Design the upper half of a hollow folding arm that carries one rotor of a small quadcopter. Sizes are in mm from the floor under the hinge, x toward the rotor, z up.

- Lower half: joint at z 27. Beam 15 wide, drum 24 across at x 40 with a lip 0.7 high. Screws of 1.4 enter from below at (22.5,0) and (46.1,6.1), through 3.15 sockets 0.6 deep. A 3 mm socket at (14.3,0) takes shear.
- Hinge: a 6.4 tube passes through. A ring above guides the arm's top at z 31.
- Motor: 8.5 can at x 31.9, top z 38. It gets warm and must stay upright.
- Rotor: 3 mm bush at x 40, shoulder z 43.5, flange 4 x 0.5. A turning part starts at z 44.2.
- Latch clip: top z 28.05, back at x 8 to 10.
- Four wires with crimped contacts leave beside the hinge.
- 15 N upward at the rotor.
- 200,000 a year, light.

The half is moulded in polypropylene with 0.9 mm walls and opens downwards. Its beam's top is at z 30.75, 0.25 mm under the hinge's guide ring. The bearing face there is thickened to 1.2 mm.

The drum rises to a crown at z 43.8, just under the turning part, so that the upper bush sits as high as it can and steadies the shaft. Crush ribs grip the bush. The drum swells round the motor, where three ribs centre the can's top with 0.03 mm of play. Two of them have a step 0.35 mm above the can and keep it down. The motor then stays upright even if its lower seat softens with heat. Notches in the crown and a slit in the swelling let that heat out.

The wires' contacts pass the hinge's bore before the arm is mounted. The wires then slip through a 1.2 mm slit into a curved slot beside it, clear of the tube.

A pin fills the shear socket, and a short peg keeps the latch clip down.

The part in CadQuery (millimetres):

```python
"""Upper arm CW."""

import math
import cadquery as cq

WALL = 0.9
DRAFT = math.tan(math.radians(1))
PIN_DRAFT = math.tan(math.radians(0.6))
SEAM = 27  # height at which the arm halves meet
CRUSH, CRUSH_R, CRUSH_RIBS, SEAT_PLAY = 0.2, 0.45, 6, 0.1  # crush ribs stand CRUSH under the diameter that they grip, in a seat SEAT_PLAY over it
PILOT = 1.1
PILOT_DEPTH = 3.6
POST_D = 3
SPIGOT = 0.6
JOURNAL_D = 6.4
CLIP_L = 8
CLIP_T = (1.1, 2)
CLIP_H = 3.6
ARM_L, ARM_HALF, ARM_T, ARM_FLANK, ARM_CHAMFER = 40, 7.5, 7.5, 2.3, 2.2
KNUCKLE_R, KNUCKLE_EDGE, HEEL = 7.8, 0.6, 5
KNUCKLE_T, KNUCKLE_REACH = 1.2, 11  # the faces that bear on the hinge are thicker than the wall
DRUM_LIP, LIP_PLAY = 0.7, 0.1  # the step in the drum's seam
CLIP_Z = SEAM - ARM_T / 2 + KNUCKLE_T
BAND_R, DRUM_R, DRUM_Z = 12, 11.5, (13.5, 39.7)
CROWN_R, CROWN_TOP, CROWN_NOTCH, NOTCH_ROOT = (11.15, 8.8), 43.8, 4, 7.2
BULGE_R, BULGE_TOP, BULGE_EDGE, BULGE_BLEND = 5.45, 41, 0.8, 1.2  # the swelling round the motor, and its blend into the beam
SLIT_ANGLE, SLIT_W, SLIT_FOOT = 22, 1.4, 34.3
BEAM_SCREW_X, DRUM_SCREW_AT = 22.5, (8.6, 45)  # the screw in the drum, by radius and angle, lies outside the gear
BEAM_PIN_X, BEAM_PIN_L = 14.3, 1.5  # a pin in a blind socket carries the shear between the halves
WIRE_SLOT_R, WIRE_SLOT_ANGLE, WIRE_SLIT = (4.4, 6.7), 28, 1.2  # the crimped contacts pass the hinge's bore, and their wires slip through the slit into the slot
DECK = 18
MODULE = 0.3
PINION_TEETH = 9
GEAR_TEETH = 45
CENTRES = MODULE * (PINION_TEETH + GEAR_TEETH) / 2
MOTOR_X = ARM_L - CENTRES
MOTOR_D = 8.5
MOTOR_L = 20
MOTOR_PLAY = 0.35
MOTOR_RIB_ANGLE, MOTOR_RIB_L, MOTOR_RIB_PLAY = 45, 2.5, 0.03  # three ribs centre the top of the can
BUSH_D, BUSH_GRIP, BUSH_FLANGE = 3, 1.5, (4, 0.5)  # sintered flanged bush 1.5 x 3 x 2
BUSH_Z = (DECK - WALL, 43.5)


def polar(r, degrees, x=0, y=0):
    return x + r * math.cos(math.radians(degrees)), y + r * math.sin(math.radians(degrees))


def shrunk(points, d):
    """The polygon with every side moved inward by d."""
    sides = list(zip(points, [*points[1:], points[0]]))
    turn = math.copysign(1, sum(a[0] * b[1] - b[0] * a[1] for a, b in sides))
    normals = [cq.Vector(a[1] - b[1], b[0] - a[0], 0).normalized() * turn for a, b in sides]
    moves = [(m + n) * (d / (1 + m.dot(n))) for m, n in zip([normals[-1], *normals], normals)]
    return [(p[0] + move.x, p[1] + move.y) for p, move in zip(points, moves)]


def rectangle(x0, x1, y0, y1):
    return [(x0, y0), (x1, y0), (x1, y1), (x0, y1)]


def rib(points, root, tip, draft=PIN_DRAFT):
    """A drafted prism that has its size at the tip. Cut away, it is a pocket whose floor is the tip."""
    return (
        cq.Workplane("XY", origin=(0, 0, root))
        .polyline(shrunk(points, -draft * abs(tip - root))).close()
        .workplane(offset=tip - root)
        .polyline(points).close()
        .loft(ruled=True)
    )


def fin(profile, thickness=WALL):
    """A flat rib along x through (x, height) points."""
    return cq.Workplane("XZ").polyline(profile).close().extrude(thickness / 2, both=True)


def turned(profile, x=0, y=0):
    """A round solid about an upright axis through (radius, height) points."""
    points = [(0, profile[0][1]), *profile, (0, profile[-1][1])]
    return cq.Workplane("XZ", origin=(x, y, 0)).polyline(points).close().revolve(360, (0, 0), (0, 1))


def peg(x, y, root, tip, d, draft=PIN_DRAFT):
    """A drafted pin of diameter d at its tip. Cut away, it is a cored hole whose floor is the tip."""
    return turned([(d / 2 + draft * abs(tip - root), root), (d / 2, tip)], x, y)


def bore(x, y, mouth, floor, d, lead=0.3):
    """A seat without draft, with a lead-in at its mouth."""
    way = math.copysign(1, floor - mouth)
    return turned([(d / 2 + lead * 0.7, mouth), (d / 2, mouth + way * lead), (d / 2, floor)], x, y)


def ribbed_bore(x, y, mouth, floor, d, crush=CRUSH, ribs=CRUSH_RIBS):
    """A seat whose crush ribs grip a round part of diameter d. The ribs begin with a ramp behind the mouth."""
    way, ring = math.copysign(1, floor - mouth), (d - crush) / 2 + CRUSH_R
    profile = [(CRUSH_R - (crush + SEAT_PLAY) / 2 - 0.05, mouth), (CRUSH_R, mouth + way * 0.3), (CRUSH_R, floor + way)]
    seat = peg(x, y, mouth, floor, d + SEAT_PLAY, DRAFT)
    for k in range(ribs):
        seat = seat.cut(turned(profile, *polar(ring, 360 * (k + 0.5) / ribs, x, y)))
    return seat


def pilot(x, y, mouth, way, d=PILOT, depth=PILOT_DEPTH):
    return bore(x, y, mouth, mouth + way * depth, d, 0.25)


ARM_SCREWS = [(BEAM_SCREW_X, 0), polar(*DRUM_SCREW_AT, ARM_L)]


def turned_to(angle, solid, x):
    """Turns a feature that is drawn along +x from an upright axis, and moves that axis to x."""
    return solid.rotate((0, 0, 0), (0, 0, 1), angle).translate((x, 0, 0))


def in_drum(angle, solid):
    """Turns a feature that is drawn along +x from the rotor's axis to its place in the drum."""
    return turned_to(angle, solid, ARM_L)


def beam(wall=0):
    """Half of the arm's eight-sided beam, or the room inside a wall."""
    def section(y, z):
        heel = -HEEL + wall + z * DRAFT
        plan = [(heel, -y), (ARM_L - 6, -y), (ARM_L - 6, y), (0, y), (0, 0), (heel, 0)]
        return cq.Wire.makePolygon([cq.Vector(x, v, SEAM + z) for x, v in plan], close=True)
    half = ARM_HALF - wall
    sections = [
        section(half, -1 if wall else 0),
        section(half - 0.05, ARM_FLANK - wall * 0.55),
        section(half - ARM_CHAMFER + wall * 0.7, ARM_T / 2 - wall),
    ]
    return cq.Workplane(obj=cq.Solid.makeLoft(sections, True))


def drum_radius(z, wall=0):
    return DRUM_R - wall - DRAFT * (abs(z - SEAM) - ARM_T / 2)


def bulge(wall=0):
    """The swelling of the drum round the motor, or the room inside it."""
    r, face = BULGE_R - wall, SEAM + ARM_T / 2 - 1.2
    edge, top = BULGE_EDGE - wall / 2, BULGE_TOP - wall
    return turned([(r, face), (r - PIN_DRAFT * (top - face), top - edge), (r - PIN_DRAFT * (top - face) - edge, top)], MOTOR_X)


def drum_room(wall=WALL):
    """The room inside the drum and its crown."""
    face, end = SEAM + ARM_T / 2 - wall, DRUM_Z[1] - wall
    drum = turned([(BAND_R - wall, SEAM - 1), (BAND_R - wall - 0.06, face), (drum_radius(face, wall), face), (drum_radius(end, wall), end)], ARM_L)
    crown = turned([(CROWN_R[0] - wall, DRUM_Z[1] - wall - 0.2), (CROWN_R[0] - wall - 0.02, DRUM_Z[1] - wall * 0.3), (CROWN_R[1] - wall * 0.6, CROWN_TOP - wall)], ARM_L)
    return drum.union(crown)


def arm_rooms(wall=WALL):
    """The rooms that open toward the seam."""
    face = SEAM + ARM_T / 2 - wall
    knuckle = turned([(KNUCKLE_R - wall, SEAM - 1), (KNUCKLE_R - wall - 0.06, face - 0.3), (KNUCKLE_R - wall - 0.35, face)])
    return cq.Workplane().add(knuckle).add(beam(wall)).add(drum_room(wall)).add(bulge(wall))


def crown_notches():
    """Four notches in the crown and a slit in the swelling, which let the motor's heat out."""
    notch = rectangle(NOTCH_ROOT, 13, -CROWN_NOTCH / 2, CROWN_NOTCH / 2)
    floors = (DRUM_Z[1], DRUM_Z[1], BULGE_TOP, DRUM_Z[1])
    slit = rib(rectangle(BULGE_R - WALL - BULGE_EDGE, BULGE_R + 1, -SLIT_W / 2, SLIT_W / 2), CROWN_TOP + 1, SLIT_FOOT, DRAFT)
    notches = cq.Workplane().add(turned_to(180 + SLIT_ANGLE, slit, MOTOR_X))
    for k, floor in enumerate(floors):
        notches.add(in_drum(90 * k, rib(notch, CROWN_TOP + 1, floor, DRAFT)))
    return notches


def arm_outside():
    face, end = SEAM + ARM_T / 2, DRUM_Z[1]
    knuckle = turned([(KNUCKLE_R, SEAM), (KNUCKLE_R - 0.05, face - KNUCKLE_EDGE), (KNUCKLE_R - KNUCKLE_EDGE, face)])
    drum = turned([(BAND_R, SEAM), (BAND_R - 0.07, face), (DRUM_R, face), (drum_radius(end), end)], ARM_L)
    flat = ARM_HALF - ARM_CHAMFER - 0.1
    blend = turned([(BULGE_R + BULGE_BLEND + 0.2, face - 0.2), (BULGE_R - 0.3, face + BULGE_BLEND + 0.3)], MOTOR_X).intersect(rib(rectangle(0, MOTOR_X, -flat, flat), SEAM, end))
    return cq.Workplane().add(knuckle).add(beam()).add(drum).add(bulge()).add(blend)


def drum_lip(play=0):
    """All within the step in the drum's seam: the lower half's lip stands inside the upper half's, and carries the shear between them."""
    return peg(ARM_L, 0, SEAM - 0.2, SEAM + DRUM_LIP + play, 2 * (BAND_R + play) - WALL - LIP_PLAY)


def beam_gusset():
    """It ties the screw's post to the swelling."""
    return rib(rectangle(BEAM_SCREW_X, MOTOR_X - BULGE_R + WALL - 0.1, -WALL / 2, WALL / 2), SEAM + ARM_T / 2 - 0.6, SEAM + 0.4)


def knuckle_pad():
    root, face, y = SEAM + ARM_T / 2 - 0.6, SEAM + ARM_T / 2 - KNUCKLE_T, ARM_HALF - ARM_CHAMFER + 0.6
    plan = [(0.6 - HEEL, -y), (KNUCKLE_REACH, -y), (KNUCKLE_REACH, y), (0, y), (0, -0.6), (0.6 - HEEL, -0.6)]
    return cq.Workplane().add(peg(0, 0, root, face, 2 * KNUCKLE_R - 1.4, 0)).add(rib(plan, root, face, 0))


def bush_seat(top):
    """It is cored from above, right through its boss."""
    return ribbed_bore(ARM_L, 0, top, top - BUSH_GRIP, BUSH_D)


def upper_bush_room():
    return cq.Workplane().add(peg(ARM_L, 0, CROWN_TOP + 1, BUSH_Z[1], BUSH_FLANGE[0] + 0.3)).add(bush_seat(BUSH_Z[1]))


def motor_ribs():
    """Two stepped ribs keep the motor down; with a third on the swelling's wall they centre its top. Each has a lead-in."""
    r, top = MOTOR_D / 2 + MOTOR_RIB_PLAY, DECK + MOTOR_L + MOTOR_PLAY
    foot, root = top - MOTOR_RIB_L, CROWN_TOP - 0.5
    stepped = [(r - 1.3, root), (r - 1.25, top), (r, top), (r, foot + 0.6), (r + 0.4, foot), (r + 1, foot), (r + 1.1, root)]
    plain = [(r, BULGE_TOP - WALL + 0.1), (r, foot + 0.6), (r + 0.3, foot), (r + 0.3, BULGE_TOP - WALL + 0.1)]
    ribs = cq.Workplane()
    for angle, profile in ((MOTOR_RIB_ANGLE, stepped), (-MOTOR_RIB_ANGLE, stepped), (180, plain)):
        ribs.add(turned_to(angle, fin(profile), MOTOR_X))
    return ribs


def wire_slot():
    """The wires' slot and its slit."""
    inner, outer = WIRE_SLOT_R
    middle, end_r = (inner + outer) / 2, (outer - inner) / 2
    first, last = 180 - WIRE_SLOT_ANGLE, 180 + WIRE_SLOT_ANGLE
    return (
        cq.Workplane("XY", origin=(0, 0, SEAM))
        .moveTo(*polar(outer, first))
        .threePointArc((-outer, 0), polar(outer, last))
        .threePointArc(polar(end_r, last + 90, *polar(middle, last)), polar(inner, last))
        .threePointArc((-inner, 0), polar(inner, first))
        .threePointArc(polar(end_r, first - 90, *polar(middle, first)), polar(outer, first))
        .close()
        .extrude(ARM_T)
        .moveTo(-middle / 2, 0)
        .rect(middle, WIRE_SLIT)
        .extrude(ARM_T)
    )


def make_upper_arm_cw():
    roof, (screw_r, screw_angle) = SEAM + ARM_T / 2 - WALL, DRUM_SCREW_AT
    inside = (
        peg(*ARM_SCREWS[1], CROWN_TOP, SEAM - SPIGOT, POST_D - 0.1)
        .union(in_drum(screw_angle, rib(rectangle(screw_r, BAND_R, 0.2 - POST_D / 2, POST_D / 2 - 0.2), CROWN_TOP, SEAM + DRUM_LIP + 0.3)))
        .intersect(drum_room(WALL / 2))
    )
    arm = (
        cq.Workplane()
        .union(arm_outside())
        .union(turned([(CROWN_R[0], DRUM_Z[1] - 0.2), (CROWN_R[0], DRUM_Z[1]), (CROWN_R[1], CROWN_TOP)], ARM_L))
        .cut(arm_rooms())
        .cut(crown_notches().add(drum_lip(LIP_PLAY)))
        .union(knuckle_pad().add(beam_gusset()).add(inside).add(motor_ribs()))
        .union(peg(ARM_L, 0, CROWN_TOP - 0.5, BUSH_Z[1] - BUSH_GRIP, BUSH_FLANGE[0] + 1.2))
        .union(peg(BEAM_SCREW_X, 0, roof + 0.3, SEAM - SPIGOT, POST_D - 0.1))
        .union(turned([(POST_D / 2, roof + 0.3), (POST_D / 2 - 0.04, SEAM - BEAM_PIN_L + 0.3), (POST_D / 2 - 0.3, SEAM - BEAM_PIN_L)], BEAM_PIN_X))
        .union(peg(CLIP_L + CLIP_T[1] / 2, 0, roof + 0.3, CLIP_Z + CLIP_H + 0.25, 1.4))  # keeps the clip down
        .cut(upper_bush_room().add(bore(0, 0, SEAM + ARM_T / 2 - KNUCKLE_T, SEAM + ARM_T, JOURNAL_D + 0.25)))
    )
    for x, y in ARM_SCREWS:
        arm = arm.cut(pilot(x, y, SEAM - SPIGOT, 1))
    return arm.cut(peg(BEAM_PIN_X, 0, SEAM - BEAM_PIN_L, roof, PILOT)).cut(wire_slot())


result = make_upper_arm_cw()
```
